An oven's latch is bolted to the side wall of its door, a pan of 1.2 mm sheet steel. Once the window is in, a loose nut inside is hard to hold, so the wall needs a fixed backing that takes the bolts.

- Bolts: two M6 × 12, 83 mm apart, one above the other. Washer, latch and wall take up 5.3 mm of their length.
- Place: the bolts' line is 13 mm from the door's rear plane. The wall is flat inside from 2.4 to 23.6 mm from that plane.
- Load from the latch: 70 + 70 × 52 / 37 = 168 N along the wall when a hand closes it with 70 N, and 64 N toward the rear from the door's springs.
- The bolts are loosened and tightened again whenever the latch is set.
- 400 a year, for indoor use.

A thread cut in the 1.2 mm wall would have only 1.2 turns of M6, and it would soon strip with repeated setting. A plate 6 mm thick gives a full bolt diameter of thread. The bolts reach 12 − 5.3 = 6.7 mm in, so they use all of it.

The plate is mild steel S235, which welds to the sheet. It is cut by laser, and its two holes are drilled and tapped M6 in a jig, 83 mm apart. It is welded inside the wall before the door is powder-coated, with the threads plugged.

At 15 mm wide and centred on the bolts, it spans 5.5 to 20.5 mm from the rear plane. It therefore lies on the flat and clears the bends on both sides by about 3 mm.

It is 107 mm long, 12 mm past each hole's centre. That leaves room to weld the ends away from the threads.

The part in CadQuery (millimetres):

```python
"""Bracket plate. The origin is midway between the bolts, on the face against the wall, 13 mm in front of the door's rear plane; y is up, z points out through the wall."""

import cadquery as cq

PLATE = 6
NUT_PLATE_W = 15
BRACKET = (58, 100, 83, 8)

pitch = BRACKET[2]

# Tapped M6, welded inside the sheet
plate = (
    cq.Workplane("XY")
    .rect(NUT_PLATE_W, pitch + 24)
    .extrude(-PLATE)
    .edges("|Z")
    .fillet(2)
    .cut(
        cq.Workplane("XY")
        .pushPoints([(0, -pitch / 2), (0, pitch / 2)])
        .circle(6 / 2)
        .extrude(-PLATE)
    )
)

result = plate
```
